Needed: 40,000 propellers a year for a small pool pump, one on each end of a motor shaft that turns both ways. Each must move about 7 m³/h at 2,100 rpm when it drives, and otherwise spins backward behind a shut outlet valve. It runs in a ring of 56.3 mm bore. The shaft's end is 4 mm thick with a flat 1.5 mm from the axis; the flat's inner end serves as a shoulder, and a retaining clip sits 14.05 mm beyond it. Running torque is 0.04 N·m, and 0.07 N·m in a jam. Sand and bits of leaf come through with the chlorinated water.

The ring allows 53.6 mm diameter with 1.3 mm of room all round. With 34 mm of pitch, 35 turns a second make 1.2 m/s, or 9.3 m³/h through the blade circle less the hub; 7 m³/h is three quarters of that, a fair share after slip.

Acetal is tough against grit, takes up little water and moulds the small keyed bore exactly. Chlorine slowly attacks it, though, homopolymer sooner than copolymer: the grade must be a copolymer, and a propeller that turns chalky or cracks must be replaced. Three blades, measured along the shaft 1.2 mm thick at the edges and 2.2 mm in the middle, don't overlap when seen along the shaft. The mould therefore opens straight, with its parting along each blade's chord.

The hub is 14 mm long and sits between the shoulder and the clip. Its bore is cored from both ends and is tightest in the middle, 0.05 mm over the shaft. If only the middle third bears on the flat, a jam presses there with about 26 MPa, which acetal withstands.

The part in CadQuery (millimetres):

```python
"""Propeller. z runs outward along the shaft from the motor's middle; the shaft's shoulder lies at z = 80."""

import math
import cadquery as cq

DRAFT = 0.75
END_D = 4
SHAFT_FLAT = 1.5
PROP_AT, PROP_HUB, PROP_R, PROP_PITCH, BLADES = 80, 14, 26.8, 34, 3


def tan(degrees):
    return math.tan(math.radians(degrees))


def post(z0, z1, d, draft=DRAFT):
    """A round boss, d across at z0 and narrowing toward z1."""
    height = abs(z1 - z0)
    return cq.Solid.makeCone(d / 2, d / 2 - height * tan(draft), height, cq.Vector(0, 0, z0), cq.Vector(0, 0, z1 - z0))


def blade_chords():
    """Radius, half chord and half rise of a blade's sections, at a constant pitch."""
    return [(r, c, min(c * PROP_PITCH / (2 * math.pi * r), 5)) for r, c in ((3.5, 3), (10, 6.4), (17, 10), (23, 11.5), (28, 9))]


def lofts(sections):
    """A loft through the sections' corners for each blade, spaced evenly round the shaft."""
    wires = [cq.Wire.makePolygon([cq.Vector(*p) for p in points], close=True) for points in sections]
    loft = cq.Solid.makeLoft(wires)
    return [loft.rotate(cq.Vector(0, 0, 0), cq.Vector(0, 0, 1), k * 360 / BLADES) for k in range(BLADES)]


def behind_blades():
    """The room between the blades and the hub's inner end."""
    middle, foot = PROP_AT + PROP_HUB / 2, PROP_AT - 1
    return lofts([[(r, -c - 0.3, foot), (r, c + 0.3, foot), (r, c + 0.3, middle + h * (1 + 0.3 / c)), (r, -c - 0.3, middle - h * (1 + 0.3 / c))]
                  for r, c, h in blade_chords()])


def make_propeller():
    middle, top = PROP_AT + PROP_HUB / 2, PROP_AT + PROP_HUB
    blades = lofts([[(r, -c, middle - h - 0.6), (r, 0, middle - 1.1), (r, c, middle + h - 0.6), (r, c, middle + h + 0.6), (r, 0, middle + 1.1), (r, -c, middle - h + 0.6)]
                    for r, c, h in blade_chords()])
    propeller = cq.Workplane(obj=blades[0])
    for blade in blades[1:]:
        propeller = propeller.union(blade)
    propeller = propeller.intersect(cq.Workplane("XY", origin=(0, 0, PROP_AT)).circle(PROP_R).extrude(PROP_HUB))

    # The hub's draft turns round behind each blade
    hub = cq.Workplane(obj=post(PROP_AT, top, 10.4))
    for room in behind_blades():
        hub = hub.cut(room)
    propeller = propeller.union(hub).union(post(top, PROP_AT, 9.9))

    radius, flat = END_D / 2 + 0.1, SHAFT_FLAT + 0.1
    x = math.sqrt(radius**2 - flat**2)
    keyed = (
        cq.Workplane("XY", origin=(0, 0, PROP_AT))
        .moveTo(-x, flat)
        .threePointArc((0, -radius), (x, flat))
        .close()
        .extrude(PROP_HUB / 2, taper=0.6)
    )
    return propeller.cut(keyed).cut(keyed.mirror("XY", (0, 0, middle)))


result = make_propeller()
```
